- End piece between a linear axis's body and its motor kit. It holds the screw's thrust bearing: 3,400 N either way.
- Datum: screw axis, 49.5 mm above the mounting face. Motor face and body face are 34 apart.
- Motor kit: 62 H7 recess, 4 deep; four M6 on 50 wide × 64 high.
- Bearing: 47 outside, from 7 to 32 behind the motor face. A locknut, 22 across its flats, sits in front of it and is tightened from the motor side.
- Bearing retainer: four M5 screws at (±23.3, ±16.3), on the body side, tightened to 2.5 N m.
- Body: M8 screws at (±41, -11) and (±51, -41); two 4 mm dowels at (±17, -45), standing out 6.
- Steel cover strip, 62 × 0.2, enters 9 deep at 27.5 above the axis, under a 1.2 mm clamp with M4 screws at (±16, 34) and two M5 grub screws from above.
- Foot brackets: two M8 from below, at ±33 and 10 from the body face, entering 16. Sealing air: G1/8, led into the body at (-47, -28.5).
- 1,000 a year.

Bearing seat, motor recess and dowel holes must agree closely, so I mill the cover from 6061-T6 bar.

The bearing goes in from the body side against a 3 mm lip, bored 44 mm, which leaves room for a socket on the locknut. The retainer's four screws clamp with about 10 kN. With the thrust added, the lip's root shears at 13,400 / (π × 47 × 3) = 30 MPa.

One dowel has a round hole and locates the cover. The other has a slot across, so it only stops rotation and a small error in spacing doesn't jam it. The M8 heads sink 11.5 mm, below the motor face.

A slit 2.5 mm high and 10 mm deep takes the strip and its clamp. The cover rises to 88 mm above the mounting face to give the grub screws thread above that slit. The air port enters from the side and meets a 5 mm hole into the body.

The part in build123d (millimetres):

```python
"""Drive cover. One dowel locates it and a second clocks it. The screw's ball nut stays 400 or more away, where 0.3 off line bends the screw with 150 N at most.
Z counts from the mounting face, so the screw axis is at Z = 49.5; the body face is at Y = 0 and the motor face at Y = -34."""

import math
from build123d import *

WIDTH = 120
AXIS_Z = 49.5
BOTH = (-1, 1)
CORE = {3: 2.5, 4: 3.3, 5: 4.2, 6: 5, 8: 6.8, 10: 8.5}
CLEARANCE = {4: 4.5, 5: 5.5, 6: 6.6, 8: 9}
DRILL_POINT, JIG_POINT = 140, 118
LEAD_IN = 0.5
PIN_FIT = 0.02  # a dowel's hole is reamed this much under for a press fit, or over for a slip fit
PIN_LEAD_IN, PIN_SHIFT = 0.3, 0.5  # a dowel that only clocks a piece stands in a slot, and may lie this far off either way
DRIVE_COVER_T = 34
COVER_H, COVER_SIDE_H, COVER_FLAT_W = 88, 83, 72
COVER_BASE = 0.5  # the cover stays clear of the mounting face
COVER_SCREWS = [(s * x, z) for x, z in ((41, 38.5), (51, 8.5)) for s in BOTH]
COVER_SINK_D, COVER_SINK = 14, 11.5
COVER_PIN_D = 4
COVER_PIN_HOLE = 7
COVER_PIN_X, COVER_PIN_Z = 17, 4.5
FOOT_X, FOOT_Y, FOOT_THREAD, FOOT_DRILL = 33, 10, 18, 24  # M8 for the foot mounting, whose screws enter 16
AIR_G = 9.728
AIR_CORE = 8.8
AIR_THREAD = 11
AIR_DRILL = 16
AIR_D, AIR_X, AIR_Y, AIR_Z = 5, 47, 9, 21  # from the air port into the body
SLIT_W, SLIT_H, SLIT_DEPTH = 83, 2.5, 10
GRUB_X = 24.5
GRUB_Y = 4.5
GRUB_SINK_D = 6.5
GRUB_THREAD = 10.1
GRUB_DRILL = 10.2
CLAMP_SCREW_X, CLAMP_SCREW_Z, CLAMP_THREAD, CLAMP_DRILL = 16, 83.5, 9, 12
RECESS_D, RECESS_DEPTH, RECESS_CHAMFER = 62, 4, 1  # 62 H7 centres the motor kit
MOTOR_HOLES = [(x, AXIS_Z + z) for x in (-25, 25) for z in (-32, 32)]  # M6 for the motor kit
MOTOR_THREAD, MOTOR_DRILL, MOTOR_SINK_D = 12, 15, 7.5
LIP_D, LIP_T, LIP_CHAMFER = 44, 3, 1
STRIP_Z = 77
FIXED_D = 47
FIXED_Y = RECESS_DEPTH + LIP_T
RETAINER_PCD, RETAINER_THREAD, RETAINER_DRILL = 57, 12, 15
RETAINER_HOLES = [(RETAINER_PCD / 2 * math.cos(a), RETAINER_PCD / 2 * math.sin(a)) for a in map(math.radians, (35, 145, 215, 325))]
UP = (0, 0, 1)
DOWN = (0, 0, -1)
FRONT = (0, -1, 0)
BACK = (0, 1, 0)
RIGHT = (1, 0, 0)
UNDER = (Align.CENTER, Align.CENTER, Align.MAX)


def facing(way, *points):
    """Places on a face that looks this way."""
    return Locations(*[Plane(p, z_dir=way) for p in points])


def slope(degrees):
    return math.tan(math.radians(degrees))


def bore(d, depth, lead_in=0):
    """A flat-bottomed hole at each current place."""
    Cylinder(d / 2, depth, align=UNDER, mode=Mode.SUBTRACT)
    if lead_in:
        Cone(d / 2, d / 2 + lead_in, lead_in, align=UNDER, mode=Mode.SUBTRACT)


def drill(d, depth, lead_in=0, point=DRILL_POINT):
    """A hole that ends in the drill's point."""
    bore(d, depth, lead_in)
    with Locations((0, 0, -depth)):
        Cone(0, d / 2, d / 2 / slope(point / 2), align=UNDER, mode=Mode.SUBTRACT)


def tap(m, thread, depth, lead_in=0):
    bore(m, thread, lead_in)
    drill(CORE[m], depth)


def pin_slot(place, d, depth):
    """A slot along the place's X, in which a dowel has a slip fit across."""
    width = d + PIN_FIT
    with BuildSketch(place) as slot:
        SlotCenterToCenter(2 * PIN_SHIFT, width)
    extrude(slot.sketch, -depth, mode=Mode.SUBTRACT)
    with BuildSketch(place) as mouth:
        SlotCenterToCenter(2 * PIN_SHIFT, width + 2 * PIN_LEAD_IN)
    extrude(mouth.sketch, -PIN_LEAD_IN, taper=45, mode=Mode.SUBTRACT)


def cover_blank(thickness, air_side):
    """The outline with the body screws' holes, strip slit, clamp and foot threads and air port. The face toward the body is at Y = 0, the outer one at Y = -thickness."""
    with BuildPart() as cover:
        with BuildSketch(Plane.XZ):
            with BuildLine():
                Polyline((0, COVER_BASE), (WIDTH / 2, COVER_BASE), (WIDTH / 2, COVER_SIDE_H))
                top = Line((0, COVER_H), (COVER_FLAT_W / 2, COVER_H))
                TangentArc(top @ 1, (WIDTH / 2, COVER_SIDE_H), tangent=top % 1)
                mirror(about=Plane.YZ)
            make_face()
        extrude(amount=thickness)
        chamfer(cover.faces().filter_by(Axis.Y).edges(), LEAD_IN)
        with facing(FRONT, *[(x, -thickness, z) for x, z in COVER_SCREWS]):
            bore(COVER_SINK_D, COVER_SINK)
            bore(CLEARANCE[8], thickness)
        with BuildSketch(Plane.XZ):
            with Locations((0, STRIP_Z + SLIT_H / 2)):
                SlotOverall(SLIT_W, SLIT_H)
        extrude(amount=SLIT_DEPTH, mode=Mode.SUBTRACT)
        with facing(BACK, *[(s * CLAMP_SCREW_X, 0, CLAMP_SCREW_Z) for s in BOTH]):
            tap(4, CLAMP_THREAD, CLAMP_DRILL)
        with facing(UP, *[(s * GRUB_X, -GRUB_Y, COVER_H) for s in BOTH]):
            tap(5, GRUB_THREAD, GRUB_DRILL, (GRUB_SINK_D - 5) / 2)
        with facing(DOWN, *[(s * FOOT_X, -FOOT_Y, COVER_BASE) for s in BOTH]):
            tap(8, FOOT_THREAD, FOOT_DRILL, LEAD_IN)
        with facing((air_side, 0, 0), (air_side * WIDTH / 2, -AIR_Y, AIR_Z)):
            bore(AIR_G, AIR_THREAD, LEAD_IN)
            drill(AIR_CORE, AIR_DRILL, point=JIG_POINT)
        with facing(BACK, (air_side * AIR_X, 0, AIR_Z)):
            drill(AIR_D, AIR_Y)
    return cover.part


with BuildPart() as cover:
    add(cover_blank(DRIVE_COVER_T, -1))
    with facing(BACK, (-COVER_PIN_X, 0, COVER_PIN_Z)):
        drill(COVER_PIN_D + PIN_FIT, COVER_PIN_HOLE, PIN_LEAD_IN)
    pin_slot(Plane((COVER_PIN_X, 0, COVER_PIN_Z), RIGHT, BACK), COVER_PIN_D, COVER_PIN_HOLE)
    with facing(FRONT, (0, -DRIVE_COVER_T, AXIS_Z)):
        bore(RECESS_D, RECESS_DEPTH, RECESS_CHAMFER)
    with facing(FRONT, (0, RECESS_DEPTH - DRIVE_COVER_T, AXIS_Z)):
        bore(LIP_D, LIP_T, LIP_CHAMFER)
    with facing(FRONT, *[(x, -DRIVE_COVER_T, z) for x, z in MOTOR_HOLES]):
        tap(6, MOTOR_THREAD, MOTOR_DRILL, (MOTOR_SINK_D - 6) / 2)
    with facing(BACK, (0, 0, AXIS_Z)):
        bore(FIXED_D, DRIVE_COVER_T - FIXED_Y, LEAD_IN)
    with facing(BACK, *[(x, 0, AXIS_Z + z) for x, z in RETAINER_HOLES]):
        tap(5, RETAINER_THREAD, RETAINER_DRILL)

result = cover.part
```
